Two round rails run between the legs of a cargo drone and steady the carrier that holds its load. Each rail needs a fitting at both ends, so that it can be bolted to the legs.
- Datum: the bolt's axis, horizontal and square to the rail, which it crosses.
- Bolt: M5. It clamps the fitting between its 8.5 mm head and a 13 mm round spacer, with 8 mm between them.
- Rail: aluminium tube, 20 mm outside, 1.5 mm wall, ending 13.5 mm from the bolt's axis.
- Load: 245 N across the rail at each end, a quarter of a 50 kg load at twice its weight.
- The leg may tilt slightly in a landing, turning the fitting about the bolt.
- Open to rain and mud.
- 400 a year.

A socket for a round tube is a turned part, so I turn the whole fitting from 6061-T6 bar and mill only the two flats of its eye.

The socket is 25 mm outside and bored 20.1 mm, for a bonded joint with the rail. It is 18 mm deep, nearly one tube diameter, so the bond has length against tilting. Its floor lies 13 mm from the bolt, 0.5 mm short of the rail's end, and a lead-in at the mouth helps the rail enter.

Toward the bolt the body tapers to a 16 mm eye. The flats leave it 8 mm thick, as the bolt and spacer ask, and let it turn about the bolt when a leg tilts. The hole is 5.5 mm. The round eye has 122 mm² between its flats, less 44 mm² for the hole, so 245 N gives only 3 MPa in shear; the eye's size follows the bolt and spacer, not strength.

The part in FreeCAD (millimetres):

```python
"""Rail end. A socket for a rail along z, and a flat eye about y, the bolt's axis."""

import FreeCAD as App
import Part
from FreeCAD import Vector

CLEAR = {3: 3.4, 4: 4.5, 5: 5.5, 6: 6.6, 8: 9}
LEAD_IN = 0.5
RAIL_D = 20
EYE_T = 8
RAIL_END_D, RAIL_END_L, EYE_D, EYE_L, RAIL_STOP = (42, 25), 31, 16, 8, 13  # of RAIL_END_D only the second value, the socket's outside diameter, is used; lengths from the bolt
LEFT = Vector(0, 1, 0)


def spin(*corners):
    """A turned body about z from corners (radius, z)."""
    points = [Vector(x, 0, z) for x, z in corners]
    face = Part.Face(Part.makePolygon(points + points[:1]))
    return face.revolve(Vector(0, 0, 0), Vector(0, 0, 1), 360)


r, bore = RAIL_END_D[1] / 2, RAIL_D / 2 + 0.05
cone = r - EYE_D / 2
end = spin((0, EYE_L), (EYE_D / 2 - 2, EYE_L), (EYE_D / 2, EYE_L - 2), (EYE_D / 2, -EYE_L), (r - cone + 1, -EYE_L), (r, 1 - EYE_L - cone), (r, 1 - RAIL_END_L),
           (r - 1, -RAIL_END_L), (bore + LEAD_IN, -RAIL_END_L), (bore, LEAD_IN - RAIL_END_L), (bore, -RAIL_STOP), (0, -RAIL_STOP))
for y in (EYE_T / 2, -EYE_D):
    end = end.cut(Part.makeBox(EYE_D + 2, EYE_D - EYE_T / 2, 2 * EYE_L - 1, Vector(-EYE_D / 2 - 1, y, 1 - EYE_L)))
end = end.cut(Part.makeCylinder(CLEAR[5] / 2, EYE_D, Vector(0, -EYE_D / 2, 0), LEFT))

result = end
Part.show(result)
```
